A simulator's mirror housing is a bowl that spans 160° about an upright axis. Each end needs an upright wall in a radial plane. Measure radii from the axis and heights from the floor.

- The bowl's outer face is a sphere of 3,450 mm radius, centred 2,500 mm high. It runs from 370 to 2,430 mm.
- Above it a roof turns in with a 120 mm shoulder, then rises at 18°. The roof must lift off.
- An upright wall sheet meets the end at 2,620 mm radius, from the floor up to the roof.
- Inside, two rings reach the end; the lower has an inner radius of 1,880 mm. The mirror's edge rail follows a 3,000 mm sphere centred 2,650 mm high.
- Between rail and bowl there is 1.7 kPa of suction. A 40 mm hose enters at 2,300 mm radius, 550 mm high.
- Two braces are welded on outside, and a tie bar that holds the top, at about 1,930 mm radius and 2,750 mm high. All neighbours are aluminium.
- 40 a year.

The welded neighbours call for aluminium. I use one flat sheet, 3 mm 5052-H32, laser-cut, about 29 kg. A single sheet has no seam to leak.

Suction decides the thickness. Between mirror rail and bowl the free width is at most about 560 mm. A strip with fixed edges bows there by p·b⁴ / 384D, or about 2.5 mm. That is harmless, as the rail holds the film.

The outline follows bowl, shoulder and roof slope along their outer faces, so it covers their cut edges. The roof is not welded to it and still lifts away. The straight top ends 0.3 mm low at its inner corner.

The inner edge is upright at 1,880 mm, in line with the lower ring. Below the bowl the sheet reaches 2,635 mm, which leaves 15 mm beyond the wall sheet for a fillet weld. The only hole is the hose's. The same sheet, turned over, closes the other end.

CAD program (build123d, mm):

```python
"""Bowl end. x is the radius from the bowl's axis and y the height, with the floor at y = 1200."""

import math
from build123d import *

def sin(angle):
    return math.sin(math.radians(angle))


def cos(angle):
    return math.cos(math.radians(angle))


def tan(angle):
    return math.tan(math.radians(angle))


Z = Vector(0, 0, 1)
SKIN = 3
FLOOR = 1200
DOME_Z = 3700
DOME_R = 3450
DOME_FOOT = 1570
DOME_TOP = 3630
DOME_T = 4
WELD_GAP = 0.1
SHOULDER, ROOF_SLOPE, CROWN_R = 120, 18, 300
RING_T = 10
RING_INNER = 1880
CHEEK_R = 2620


def sphere_radius(radius, centre, z):
    return math.sqrt(radius**2 - (z - centre) ** 2)


DOME_RIM = sphere_radius(DOME_R, DOME_Z, DOME_TOP)


def roof_height(r):
    return DOME_TOP + SHOULDER / cos(ROOF_SLOPE) + (DOME_RIM - SHOULDER - r) * tan(ROOF_SLOPE)


def half_section(points):
    """A sketch in the x-z plane, from (r, z) corners; (r, z, radius) is reached by an arc, anticlockwise if the radius is positive."""
    with BuildSketch(Plane.XZ) as half:
        with BuildLine():
            for a, b in zip(points, [*points[1:], points[0]]):
                if len(b) == 3:
                    RadiusArc(a[:2], b[:2], -b[2])
                else:
                    Line(a[:2], b)
        make_face()
    return half.sketch


def zone(radius, centre, foot, top, thickness):
    """The profile of a spherical shell between two plates, with a weld gap at each."""
    inner, foot, top = radius - thickness, foot + WELD_GAP, top - WELD_GAP
    return [(sphere_radius(radius, centre, foot), foot), (sphere_radius(radius, centre, top), top, radius), (sphere_radius(inner, centre, top), top), (sphere_radius(inner, centre, foot), foot, -inner)]


BOWL_PROFILE = zone(DOME_R, DOME_Z, DOME_FOOT, DOME_TOP - RING_T, DOME_T)


def roof_line(depth):
    """Rim, end of the shoulder and crown of the roof, at a depth under its outer face."""
    r = SHOULDER - depth
    return [(DOME_RIM - depth, DOME_TOP + WELD_GAP), (DOME_RIM - SHOULDER + r * sin(ROOF_SLOPE), DOME_TOP + r * cos(ROOF_SLOPE)), (CROWN_R, roof_height(CROWN_R) - depth / cos(ROOF_SLOPE))]


def upright_plate(outline, thickness, rounds=()):
    """A plate that stands in a radial plane: x is the radius, y the height."""
    with BuildPart() as piece:
        extrude(half_section(outline).rotate(Axis.X, -90), amount=thickness, dir=Z)
        for x, y, d in rounds:
            with Locations((x, y)):
                Hole(d / 2)
    return piece.part


SUCTION_WAY = (2300, 1750, 40)  # in each end of the bowl, for the blower's hose

roof = roof_line(0)
outline = [(RING_INNER, FLOOR), (CHEEK_R + 15, FLOOR), (CHEEK_R + 15, DOME_FOOT), (BOWL_PROFILE[0][0], DOME_FOOT), (*roof[0], DOME_R), (*roof[1], SHOULDER), (RING_INNER, roof_height(RING_INNER) - 0.3)]

result = upright_plate(outline, SKIN, [SUCTION_WAY])
```
